Sixty brackets a year are needed to hang plastic fenders over the narrow belts of a robot's tail, on the left and right. Heights count from the tail's hinge axis, lengths rearward from it, and widths outward from the side plate's outer face. The side plate has M4 clearance holes at lengths 97 and 125 mm, 64 mm up, and at that height it ends at a length of about 142 mm. The fender's roof has its underside at 82 mm and takes two M3 screws from above, at lengths 95 and 175 mm and 13 mm out. From 9 mm outward a belt runs beneath, with its ribs reaching 71 mm up. Mud and rain get everywhere, and a hand may lean on the roof with 50 N.

A vertical face and a horizontal one call for a simple angle. I laser-cut it from 2 mm 5052-H32 and bend it once, with a 2 mm inside radius. The shelf's top lies at 82 mm, and its underside clears the belt by 9 mm.

With 50 N on one roof screw, 13 mm from the plate, the shelf sees 0.65 N·m. If only a 20 mm strip carries it, that is 49 MPa. The rear roof screw lies beyond the plate's end, 50 mm behind the nearest plate screw, so 50 N there also bends the whole angle with 2.5 N·m. Its 25 mm upright leg alone would see 12 MPa from that, and the sheet yields at about 190 MPa.

The fender's screws lie evenly about the bracket's middle, at a length of 135 mm, but the plate's do not. I therefore repeat the plate's pair of holes in mirror image, so one piece serves both sides. The two shelf holes are 4.2 mm wide for pressed-in M3 clinch nuts, since no spanner gets in between shelf and belt. The bracket is 98 mm long, which leaves 9 mm beyond each fender screw.

The model, in CadQuery:

```python
"""Fender bracket.

x runs along the bracket from its middle, which lies at a length of 135; y is the height above the tail's hinge axis, and z runs outward from the side plate's outer face.
PLATE_X and the widths in FENDER_SCREWS count from the robot's centre plane instead.
"""

import cadquery as cq

SIDES = (1, -1)
CLEAR = {3: 3.4, 4: 4.5, 5: 5.5, 6: 6.6}  # ISO 273, medium
PLATE_X = 130
PLATE_T = 3
FENDER_TOP = 85
FENDER_WALL = 3
FENDER_SCREWS = [(146, 95), (146, 175)]
BRACKET_T, BRACKET_Y, BRACKET_SCREWS = 2, (86, 184), [(97, 64), (125, 64)]

BRACKET_TOP, BRACKET_MID = FENDER_TOP - FENDER_WALL, sum(BRACKET_Y) / 2
BRACKET_BEND_Z = BRACKET_TOP - 2 * BRACKET_T
CLINCH_HOLE = 4.2
BRACKET_END = 154 - PLATE_X - PLATE_T

bracket = (
    cq.Workplane("YZ")
    .moveTo(57, 0)
    .lineTo(BRACKET_BEND_Z, 0)
    .tangentArcPoint((BRACKET_TOP, 2 * BRACKET_T), relative=False)
    .lineTo(BRACKET_TOP, BRACKET_END)
    .lineTo(BRACKET_TOP - BRACKET_T, BRACKET_END)
    .lineTo(BRACKET_TOP - BRACKET_T, 2 * BRACKET_T)
    .tangentArcPoint((BRACKET_BEND_Z, BRACKET_T), relative=False)
    .lineTo(57, BRACKET_T)
    .close()
    .extrude((BRACKET_Y[1] - BRACKET_Y[0]) / 2, both=True)
)
bracket = bracket.edges("|Z").edges("<Y").fillet(3)
bracket = bracket.edges("|Y").edges(">Z").fillet(3)

# The same on both sides, so it has the side plate's pair of holes twice.
plate_holes = (
    cq.Workplane("XY")
    .pushPoints([(s * (y - BRACKET_MID), z) for s in SIDES for y, z in BRACKET_SCREWS])
    .circle(CLEAR[4] / 2)
    .extrude(BRACKET_T)
)
fender_holes = (
    cq.Workplane("XZ", origin=(0, BRACKET_TOP, 0))
    .pushPoints([(y - BRACKET_MID, x - PLATE_X - PLATE_T) for x, y in FENDER_SCREWS])
    .circle(CLINCH_HOLE / 2)
    .extrude(BRACKET_T)
)

result = bracket.cut(plate_holes).cut(fender_holes)
```
